This is the output shaft of a small strain-wave joint in a robot arm. Datum is the seat of the fixed gear ring, z towards the output.

The flexible cup, about 35 mm across, stands inside and bolts on at z = 17.5 with six M4 on 17 mm, every 60° from 0°, and two 3 mm dowels on 18.5 mm at 90° and 270°. Its clamp has an 11 mm spigot. Two bearings of 40 mm bore sit from z = 13 to 25; a shoulder may touch them up to 43.2 mm.

A scale ring with 42.2 mm bore is bonded on from z = 8.2 to 12.2, with small magnets and a vane in the 2 mm behind it. The fixed housing web ends at z = 5.5. The output flange seats at z = 27, with six M3 on 30 mm every 60° from 0° and a 2.5 mm dowel at 30°.

Peak torque is 20 Nm and tilt 17 Nm. Keep it light. Six a year.

Since the scale sits level with the cup, the shaft becomes a bell: a thick floor in front, with a thin skirt reaching back over the cup. It is turned from titanium grade 2, a little over half the weight of steel and stiffer than aluminium where the wall gets thin.

The skirt is bored 38 mm, about 1.5 mm clear of the flexing cup all round, and ends at z = 6.2, 0.7 short of the housing. Its 42.14 seat leaves 0.03 mm of glue under the scale. A 43.2 mm shoulder stops the bearings and touches only the inner ring.

The floor is 6 mm thick for the M4 threads: 20 / 0.0085 / 6 = 392 N of friction at each screw, with the dowels to share. Round it the metal is 9.5 mm thick for the flange's M3 threads.

The thin spot is the journal from z = 13 to 17.5, where the 38 bore leaves 1 mm under the first bearing. A tilt test should cover it.

The model, in build123d:

```python
"""Small output shaft."""

from math import cos, hypot, radians, sin
from types import SimpleNamespace as Sizes
from build123d import *

DEEP_GROOVE = Sizes(w=5, ring_t=1.45, shield=0.3, shoulder=1)  # ball bearings 6800 and 6802
GRIP = 0.02  # taken off the hole that a dowel is pressed into
LEAD = 0.4  # lead-in chamfers
CARRIER_T = 2  # flange, motor plate and pilot of the motor carrier
COUPLING = Sizes(lip=0.8, gap=0.4, tip=1.8, play=0.05)  # lip behind its bearing, air behind that, end past the wave generator
BEARING_W = 6
SEAL_SEAT = Sizes(mouth=0.3, groove=1.1, w=0.9, land=0.6)  # plain mouth and groove over the nut's diameter; the groove's width, and the land above it
CUP_SCREWS, CLAMP_T = 6, 2  # the flexspline's screws, and the clamp under their heads
CUP_PIN = Sizes(d=3, angles=(90, 270), short=0.2)  # two dowels share the torque with those screws, and end short of the clamp
TRACK_Y = 1.5  # the scale's track lies this far above the board's middle, the index track as far below
INDEX = Sizes(cube=2, x=5.2, lead=3)  # magnet; its switch from the board's middle; degrees short of the switch at the end of the range
FLAT_DEEP = 2


def joint_sizes(**given):
    j = Sizes(**given)
    j.mount = j.spline_w + CARRIER_T  # from the spline's seat back to the carrying link
    j.rim_d = j.spline_d + 3
    j.hub_z = -j.spline_w - j.hub_out  # back of the wave generator
    j.cup_stack = j.boss_t + CLAMP_T
    number, bore, outside = j.input_bearing
    j.input = Sizes(name=f"{j.name} input", number=number, d=bore, od=outside, z=j.hub_z - DEEP_GROOVE.w, nut_d=outside + 1, nut_t=j.hub_out - 0.8,
                    inner_land=bore + 2 * DEEP_GROOVE.shoulder, outer_land=outside - 2 * DEEP_GROOVE.shoulder)
    j.motor_z = j.input.z - COUPLING.lip - COUPLING.gap - CARRIER_T
    j.brake_z = j.motor_z - j.gear_l
    j.motor_end = j.brake_z - j.brake_l - j.motor_l
    j.nut_z = j.bearing_z + 2 * BEARING_W
    j.nut_d = j.bearing_od + 1
    j.shaft_top = j.nut_z + 2
    j.flange_z = j.face - j.flange_t
    j.top = j.flange_z - 0.5
    j.seal_z = j.top - SEAL_SEAT.land - SEAL_SEAT.w
    j.nut_t = j.seal_z - j.nut_z
    j.inner_land = j.bearing_d + 2 * j.ring_t  # shoulders touch one bearing ring only
    j.outer_land = j.bearing_od - 2 * j.ring_t + 0.8
    j.scale_bore = j.inner_land - 1
    j.scale_seat = j.scale_bore - 0.06
    j.scale_z = j.bell_z + INDEX.cube
    j.sensor_z = j.scale_z + j.scale_w / 2 - TRACK_Y
    j.flat = j.d / 2 - FLAT_DEEP
    j.hole_angles = [j.first_hole + 360 * k / j.spline_holes for k in range(j.spline_holes)]
    j.keeper_angles = [j.hole_angles[k] for k in j.keepers]
    j.mount_angles = [a for a in j.hole_angles if a not in j.keeper_angles]
    return j


SMALL = joint_sizes(
    name="Small", d=56, neck=None, face=34, flange_d=57, flange_t=4, link_pcd=51, link_m=2.5, dowel=2.5, floor=2, cover_t=4.5,
    ratio=100, spline_d=50, spline_w=6, step_d=38, step_l=2, spline_pcd=44, spline_holes=8, first_hole=0, keepers=(0, 4),  # cup set CSG-14-2A
    pitch_d=35.6, cup_l=17.5, boss_d=23, boss_t=2.4, cup_bore=11, cup_pcd=17, cup_m=4, pin_pcd=18.5, hub_d=14, hub_l=18.5, hub_out=5, input_bearing=(6800, 10, 19),
    bearing_d=40, bearing_od=50, ring_t=1.6, ball=2.6, balls=30, bearing_z=13, web_t=5.5, cup_room=38,
    scale_d=47.1, bell_z=6.2, scale_w=4, shaft_pcd=30, shaft_m=3, shaft_screws=6, recess_d=20, shaft_floor=23.5,
    pilot_d=32, can_d=23, gear_d=16, gear_l=28, gear_boss=6, gear_pcd=12, gear_shaft=3, gear_shaft_l=10,
    brake_l=0, motor_d=17, motor_l=16, encoder_l=3, rated=14, peak=20, amps=0.06)  # torques and current


def ring(pcd, angles):
    """Points on a bolt circle: at the given angles, or so many evenly spaced."""
    angles = [360 * k / angles for k in range(angles)] if isinstance(angles, int) else angles
    return [(pcd / 2 * cos(radians(a)), pcd / 2 * sin(radians(a))) for a in angles]


def chamfered(outline):
    """A closed turned outline of (diameter, z) corners; a third number chamfers that corner."""
    points = []
    for k, (d, z, *size) in enumerate(outline):
        for other in (outline[k - 1], outline[(k + 1) % len(outline)]) if size else ():
            share = size[0] / hypot((other[0] - d) / 2, other[1] - z)
            points.append((d + (other[0] - d) * share, z + (other[1] - z) * share))
        if not size:
            points.append((d, z))
    return points


def half_section(outline):
    with BuildSketch(Plane.XZ) as sketch:
        Polygon(*[(d / 2, z) for d, z in chamfered(outline)], align=None)
    return sketch.sketch


def shaft_outline(j):
    seat = j.scale_z + j.scale_w
    return [(j.cup_room, j.bell_z, LEAD), (j.scale_seat, j.bell_z, LEAD), (j.scale_seat, seat), (j.inner_land, seat), (j.inner_land, j.bearing_z), (j.bearing_d, j.bearing_z),
            (j.bearing_d, j.shaft_top, LEAD), (j.recess_d + 2, j.shaft_top), (j.recess_d + 2, j.shaft_floor), (j.cup_bore, j.shaft_floor), (j.cup_bore, j.cup_l, LEAD), (j.cup_room, j.cup_l)]


def shaft_dowel(j):
    return ring(j.shaft_pcd, [180 / j.shaft_screws])


def cup_pins(j):
    return ring(j.pin_pcd, CUP_PIN.angles)


j = SMALL

with BuildPart() as part:
    revolve(half_section(shaft_outline(j)), Axis.Z)
    with PolarLocations(j.cup_pcd / 2, CUP_SCREWS):
        Hole(j.cup_m / 2)
    with Locations(*cup_pins(j)):
        Hole((CUP_PIN.d - GRIP) / 2)
    with PolarLocations(j.shaft_pcd / 2, j.shaft_screws):
        Hole(j.shaft_m / 2)
    with Locations(*shaft_dowel(j)):
        Hole((j.dowel - GRIP) / 2)

result = part.part
```
